The two folding blades of a drone propeller turn on upright steel bushes. A hub holds the lower ends; this part must hold the upper ones. Datum: rotor axis, top face of the hub's middle block.
- Block: 40 x 38 mm, with M5 screws through it at x ±14, y ±11.5.
- Bushes: 18 mm outside, 12 mm bore, at x ±42. They stand 4 mm above the datum face, and an M6 screw clamps each one lengthwise.
- Below the part, a disc spring of 35.5 mm diameter round each bush pushes up with 770 N.
- Each blade pulls outward with 5.6 kN at full speed. With little lift on the blade, half of that reaches the upper end of its bush.
- Blades fold about 96 degrees each way.
- Outdoors; 400 a year.

Held only at its lower end, a bush would be a cantilever under the blade's pull, so the cap ties both upper ends together. Each brings up to 2.8 kN. In a seat 18 mm wide and 4 mm deep, that is 39 MPa of bearing stress, which suits 7075 well.

The cap is 6 mm thick. The seats are blind, so 2 mm of metal remains above each bush for the M6 screw to clamp against, through a 6.6 mm hole. At the seat about 143 mm² of section is left, and the pull puts 20 MPa on it.

In plan it is a plain slot shape, 122 x 38 mm, as wide as the block and wide enough to cover the disc springs. A laser cuts that outline from plate, and only the two seats need milling. Four 5.5 mm holes pass the hub screws.

The model, in OpenSCAD:

```openscad
// Hub cap. The datum face, on which it lies, is at z = CAP_Z here, 127.9 above the origin.

$fn = 96;
eps = 0.01;

BOTH = [1, -1];
CORNERS = [[1, 1], [1, -1], [-1, 1], [-1, -1]];
HUB_Z = 96;
HUB_T = 8;
CAP_T = 6;
HUB_W = 38;
HUB_SCREW = [14, 11.5];
PIVOT_R = 42;
BLADE_ROOT_T = 20;
WASHER_T = 1;
BUSH_D = 18;
CAP_SEAT = 4;
SHIM_T = 0.5;
DISC_H = 1.4;
BLADE_Z = HUB_Z + HUB_T + WASHER_T + BLADE_ROOT_T / 2;
CAP_Z = BLADE_Z + BLADE_ROOT_T / 2 + WASHER_T + SHIM_T + DISC_H;

function four(x, y) = [for (c = CORNERS) [c[0] * x, c[1] * y]];

// Round holes of diameter d at the points.
module drilled(points, d) {
    for (p = points)
        translate(p) circle(d = d);
}

module slot(length, width) {
    hull()
        for (s = BOTH)
            translate([s * (length - width) / 2, 0]) circle(d = width);
}

HUB_L = 2 * PIVOT_R + HUB_W;
PIVOTS = [for (s = BOTH) [s * PIVOT_R, 0]];

module cap() {
    difference() {
        linear_extrude(CAP_T)
            difference() {
                slot(HUB_L, HUB_W);
                drilled(four(HUB_SCREW[0], HUB_SCREW[1]), 5.5);
                drilled(PIVOTS, 6.6);
            }
        // bush seats, open to the datum face
        translate([0, 0, -eps])
            linear_extrude(CAP_SEAT + eps)
                drilled(PIVOTS, BUSH_D);
    }
}

translate([0, 0, CAP_Z]) cap();
```
